- The lower link that carries a wheel motor on the right leg of a small balancing robot. Knee to wheel axis: 100 mm.
- Datum: knee axis and the link's inner plane, heights outward; y toward the upper edge.
- Knee: an 8 x 19 mm needle thrust bearing lies against the inner plane. A sleeve nut, barrel 4 x 10 and head 6 x 3, has its head's underside at 2.4.
- Motor: 27.5 mm base at 6, with M3 threads 4 deep, one pair 19 mm apart along the link, one 16 mm apart across it.
- Sensor board: 35 mm round, outer face at -9, 3.2 mm holes on the motor's pattern. Its plug, 7 wide and 2.9 high, sits on that face and leaves toward +y from 12 mm off the axis.
- A 7.5 mm magnet holder spins on the wheel axis between motor and board.
- Wires: a 5.5 mm sleeve lies on the outer face, tied through a slot to the upper rail 66 mm from the knee. The motor's three wires run on from it to the motor's edge on the knee side.
- Load: 10 N sideways at the wheel axis.
- 400 a year, with other lengths in small lots.

One piece should hold motor and sensor board, so their spacing doesn't depend on a bracket. I print it in PA12, cup up, which needs no tool for a new length.

The bar is 6 mm thick and widens from 15 mm at the knee toward a 31.2 mm end under the motor. Two slots lighten it. The knee bore is the weakest section: 10 N x 100 mm on about 8.6 x 6 mm gives 19 MPa.

A cup 9 mm deep with a 1.8 mm wall reaches inward to the board. Two of the motor's screws sit sunk in its floor; the other two run through the board and two posts, so they hold both. A 9.5 mm bore clears the magnet holder by 1 mm a side, and a 9 x 4 mm notch lets the plug out.

The sleeve's bore is 0.4 mm oversize for gluing on a jig. A 7.6 mm spigot round it guides the thrust bearing.

The part in OpenSCAD (millimetres):

```openscad
// Right inner shank.

$fn = 180;

SHANK = 100;
EDGE_R = 1;
PLAY = 0.2;                                    // a side between printed faces, which stray by 0.15
BOND = 2 * PLAY;                               // on the diameter, round a bush or pin that is glued into a printed bore
M3_CLEAR = 3.3;
LEAD_IN = 0.3;
THIGH_T = 6.5;
KNEE_GAP = 1.5;
SHANK_Z = THIGH_T + KNEE_GAP;
THRUST = [8, 19, 4];                           // AXK0819 between two AS0819 washers
KNEE_PIN = [4, 10];
KNEE_HEAD = [6, 3];
BUSH_FLANGE = [8, 1];
KNEE_RECESS = 2;                               // the bush's flange lies so deep
KNEE_SPIGOT = 2.2;                             // the shank's spigot guides the needle cage
KNEE_SHIMS = [4.05, 8, 0.6];
KNEE_PLAY = 0.04;                              // the pack runs from 0 to 1.2, as four printed faces stray by 0.6 together
BUSH_Z = KNEE_RECESS - BUSH_FLANGE[1];
KNEE_SCREW_Z = BUSH_Z - KNEE_PLAY - KNEE_SHIMS[2];
KNEE_HEAD_Z = KNEE_SCREW_Z + KNEE_PIN[1];
SHANK_T = 6;
SHANK_W = 15;
SLOT_W = 6.4;
INNER_SLOTS = [[18, 42], [50, 72]];
INNER_END_D = 31.2;
INNER_WIDE = 22;
BLEND_R = 25;
CUP_D = 31;
CUP_L = 9;
CUP_WALL = 1.8;
CUP_POST = 6;
CUP_BORE = 9.5;
CUP_NOTCH = [9, 11.5, 4];                      // the notch: width, start off the axis, depth
WIRE_WINDOW = [86, 16];                        // where along the shank, diameter
MOTOR_ALONG = 19;
MOTOR_ACROSS = 16;
MOTOR_SINK = [6.2, 1.5];

MOTOR_SCREWS = [for (way = [-1, 1]) [way * MOTOR_ALONG / 2, 0]];
ENCODER_SCREWS = [for (way = [-1, 1]) [0, way * MOTOR_ACROSS / 2]];

eps = 0.01;
ARC_STEP = 5;                                  // degrees between points on a rounded edge

// A solid of revolution about z through [diameter, z] corners.
module turned(profile) {
    rotate_extrude() polygon([for (p = profile) [p[0] / 2, p[1]]]);
}

module rod(d, z0, z1) {
    translate([0, 0, min(z0, z1)]) cylinder(d = d, h = abs(z1 - z0));
}

// A bore down along z with a lead-in at its mouth.
module seat(d, mouth, floor_z) {
    turned([
        [0, mouth + eps], [d + 2 * LEAD_IN, mouth + eps], [d + 2 * LEAD_IN, mouth],
        [d, mouth - LEAD_IN], [d, floor_z], [0, floor_z]
    ]);
}

// A pin down along z with a lead-in at its tip.
module spigot(d, root, tip) {
    turned([[0, root], [d, root], [d, tip + LEAD_IN], [d - 2 * LEAD_IN, tip], [0, tip]]);
}

// A disc as thick as the shank, with its top edge rounded.
module round_disc(r) {
    rotate_extrude() polygon(concat(
        [[0, 0], [r, 0]],
        [for (a = [0 : ARC_STEP : 90])
            [r - EDGE_R + EDGE_R * cos(a), SHANK_T - EDGE_R + EDGE_R * sin(a)]],
        [[0, SHANK_T]]
    ));
}

// The hollow blend between the bar's +y side and its round end.
module blend(end_d, far_r, lean) {
    up = BLEND_R + far_r;
    back = sqrt(pow(BLEND_R + end_d / 2, 2) - pow(up, 2));
    centre = [
        SHANK - back * cos(lean) - up * sin(lean),
        up * cos(lean) - back * sin(lean)
    ];
    difference() {
        linear_extrude(SHANK_T)
            polygon([centre, [centre[0] + centre[1] * tan(lean), 0], [SHANK, 0]]);
        translate(centre) rotate_extrude($fn = 360) polygon(concat(
            [[0, -eps], [BLEND_R, -eps]],
            [for (a = [0 : ARC_STEP : 90])
                [BLEND_R + EDGE_R * (1 - cos(a)), SHANK_T - EDGE_R + EDGE_R * sin(a)]],
            [[BLEND_R + EDGE_R, SHANK_T + eps], [0, SHANK_T + eps]]
        ));
    }
}

// A slotted bar from the knee to a round end on the axle, with the bore for the knee's sleeve nut and the spigot for its thrust bearing.
module shank_blank(end_d, wide, slots) {
    lean = atan((wide - SHANK_W) / 2 / SHANK);
    far_r = wide / 2 * cos(lean);
    difference() {
        union() {
            hull() {
                round_disc(SHANK_W / 2);
                translate([SHANK, 0, 0]) round_disc(far_r);
            }
            translate([SHANK, 0, 0]) round_disc(end_d / 2);
            blend(end_d, far_r, lean);
            mirror([0, 1, 0]) blend(end_d, far_r, lean);
            spigot(THRUST[0] - 2 * PLAY, eps, -KNEE_SPIGOT);
        }
        for (slot = slots)
            hull()
                for (x = [slot[0] + SLOT_W / 2, slot[1] - SLOT_W / 2])
                    translate([x, 0, 0]) rod(SLOT_W, -eps, SHANK_T + eps);
        seat(KNEE_HEAD[0] + BOND, SHANK_T, KNEE_HEAD_Z - SHANK_Z);
        rod(KNEE_PIN[0] + BOND, SHANK_T + eps, -KNEE_SPIGOT - eps);
    }
}

// the cup that carries the encoder board, with two posts and a notch for its plug
module cup() {
    difference() {
        rod(CUP_D, -CUP_L, eps);
        rod(CUP_D - 2 * CUP_WALL, -CUP_L - eps, 2 * eps);
        translate([-CUP_NOTCH[0] / 2, CUP_NOTCH[1], -CUP_L - eps])
            cube([CUP_NOTCH[0], CUP_D, CUP_NOTCH[2] + eps]);
    }
    for (p = ENCODER_SCREWS)
        translate(p) rod(CUP_POST, -CUP_L, eps);
}

module right_inner_shank() {
    difference() {
        union() {
            shank_blank(INNER_END_D, INNER_WIDE, INNER_SLOTS);
            translate([SHANK, 0, 0]) cup();
        }
        translate([0, 0, -eps]) linear_extrude(SHANK_T + 2 * eps) difference() {
            translate([WIRE_WINDOW[0], 0]) circle(d = WIRE_WINDOW[1]);
            translate([SHANK, 0]) circle(r = CUP_D / 2 + 0.2);
        }
        translate([SHANK, 0, 0]) {
            rod(CUP_BORE, -eps, SHANK_T + eps);
            for (p = concat(ENCODER_SCREWS, MOTOR_SCREWS))
                translate(p) rod(M3_CLEAR, -CUP_L - eps, SHANK_T + eps);
            for (p = MOTOR_SCREWS)
                translate(p) rod(MOTOR_SINK[0], -eps, MOTOR_SINK[1]);
        }
    }
}

right_inner_shank();
```
